On top of a toy rotor's shaft, one piece drives the blades and lets both blades and stabiliser bar rock. z = 0 is the axis on which the blades feather.

- Shaft: steel, 1.3 mm and knurled, from below up to z 4.0. Its wider part, 1.5 mm, ends at z -2.7.
- Blade hub: z ±1.6, with a window 3.7 mm along the span and 4.3 mm across it. Beyond the window are bearing bores of 1.4 mm, out to 4.15 mm from the axis. It rocks ±10°.
- Stabiliser bar: 2.6 mm thick, rocking about a 1.0 mm steel pin, 6 mm long, at z 9.5. Its window, 4.0 mm along the bar and 3.4 mm across, must meet this piece at ±15°. The bar leads the blades by 40°.
- 0.5 N lift; 15 N mm when the rotor is blocked; up to 8,300 rpm.
- No lubrication.
- 200,000 a year.

The blades rock on it dry, so the head is acetal, which slides well and is springy enough for press fits. It is a post, 3.4 mm across at the blades and drafted to 3.2 mm at the bar, where it is the stop at ±15°.

Two trunnions, 1.3 mm thick, are moulded on and reach 4 mm from the axis. With the rotor blocked each pushes with 15 / (2 x 2.9) = 2.6 N. Its root is 1.2 mm inside that force, so it sees 2.6 x 1.2 / (π x 1.3³ / 32) = 14 MPa, which acetal bears easily.

The shaft is pressed 6.7 mm deep into a blind hole of 1.26 mm, which leaves a wall of about 1 mm. The bar's pin is pressed through a cross hole of 0.98 mm, well above the shaft's end.

The mould parts through the trunnions, and one side pin forms the cross hole.

The model, in build123d:

```python
"""Rotor head. The stabiliser lies along x and rocks about y; the blades' trunnions lag behind it."""

from math import cos, radians, sin, tan
from build123d import *

DRAFT = 0.7  # degrees, on hidden walls and posts
SLOPE = tan(radians(DRAFT))
NECK_D, NECK_L = 1.3, 6.7  # the shaft's knurled neck, on which the head is pressed
PRESS = 0.04
PIN_PRESS = 0.02
BAR_RISE = 9.5
BAR_LEAD = 40
HEAD_D, HEAD_BELOW, HEAD_ABOVE = 3.4, 2.7, 11.3
TRUNNION_D = 1.3
TRUNNION_X = 4.0
BAR_PIN_D = 1.0


def polar(r, angle):
    return r * cos(radians(angle)), r * sin(radians(angle))


def post(d, z0, z1, at=(0, 0), slope=SLOPE):
    """A drafted round post, d across at z0 and slimmer toward z1."""
    return Solid.make_cone(d / 2, d / 2 - abs(z1 - z0) * slope, abs(z1 - z0), Plane((*at, z0), z_dir=(0, 0, z1 - z0)))


def rod(d, start, end):
    way = Vector(end) - Vector(start)
    return Solid.make_cylinder(d / 2, way.length, Plane(start, z_dir=way))


with BuildPart() as head:
    add(post(HEAD_D, 0, HEAD_ABOVE))
    add(post(HEAD_D, 0, -HEAD_BELOW))
    chamfer(edges().sort_by(Axis.Z)[-1], 0.4)
    add(rod(TRUNNION_D, (*polar(-TRUNNION_X, -BAR_LEAD), 0), (*polar(TRUNNION_X, -BAR_LEAD), 0)))
    add(rod(NECK_D - PRESS, (0, 0, -HEAD_BELOW), (0, 0, NECK_L - HEAD_BELOW)), mode=Mode.SUBTRACT)
    chamfer(edges().group_by(Axis.Z)[0].sort_by(SortBy.RADIUS)[0], 0.3)
    add(rod(BAR_PIN_D - PIN_PRESS, (0, -HEAD_D, BAR_RISE), (0, HEAD_D, BAR_RISE)), mode=Mode.SUBTRACT)

result = head.part
```
